A panel timer has two signal lamps, one green and one orange, on a circuit board deep behind its face. Each needs a lens that brings the light to the front. The same lens must serve both colours and look dark when the lamp is off.

Depths are measured from the front of the face plate.

- A clear film, 0.1 mm thick, is glued over the plate at depth 0. The lens must not lift it.
- Face plate: depth 0 to 0.9 mm, with a round-ended slot of 4.2 x 2.2 mm.
- Deck: depth 3.7 to 4.8 mm, with the same slot in line.
- Between plate and deck, stay within 4.6 x 4 mm, since a display plate swings past.
- Board: front at 11.9 mm. Leave 1.2 mm in front of it for the lamp.
- The lens is dropped into the deck from the front before the face plate goes on.
- Air inside reaches about 80 °C.
- Quantity: 400,000 a year.

Light has to cross almost 12 mm from board to face, so lens and light guide are one piece, 10.4 mm long. It is injection moulded in smoked polycarbonate, which stays stiff at 80 °C. The neutral tint hides an unlit lamp and passes both green and orange.

A collar 3 mm wide sits between deck and face plate. It overlaps each 2.2 mm slot by 0.4 mm on both long sides, so the lens can fall neither in nor out and needs no glue. The collar is 2.7 mm long in a gap of 2.8 mm.

The front end stands 0.1 mm behind the film. That equals the collar's play, so the lens can touch the film but not push it off.

Behind the deck the guide tapers by 2 degrees a side, to release from the mould, and ends 1.4 mm from the board. The mould parts at the collar, away from the face that is seen.

The model, in build123d:

```python
"""Lens. z points to the front; the front of the face plate, depth 0, is at z = 5.9."""

from build123d import *

FINE_PLAY = 0.1  # from collar to face plate, and from front end to film
FRONT_Z = 6
FACE_Z, FILM_T = 5, 0.1
FACE_TOP = FRONT_Z - FILM_T
LAMP_W = 4
LAMP_H = 2
LAMP_COLLAR = 3
DECK_Z = 1.1
DECK_TOP = 2.2
DRUM_Z = -4.6


def level(z):
    return Plane.XY.offset(z)


with BuildPart() as lens:
    with BuildSketch(level(DECK_Z)):
        SlotOverall(LAMP_W, LAMP_H)
    extrude(amount=FACE_TOP - FINE_PLAY - DECK_Z)
    with BuildSketch(level(DECK_Z)):  # light guide down to the lamp
        SlotOverall(LAMP_W, LAMP_H)
    extrude(amount=DRUM_Z - DECK_Z, taper=2)
    with BuildSketch(level(DECK_TOP)):  # collar, shut in between deck and face plate
        RectangleRounded(LAMP_W, LAMP_COLLAR, 0.6)
    extrude(amount=FACE_Z - FINE_PLAY - DECK_TOP)

result = lens.part
```
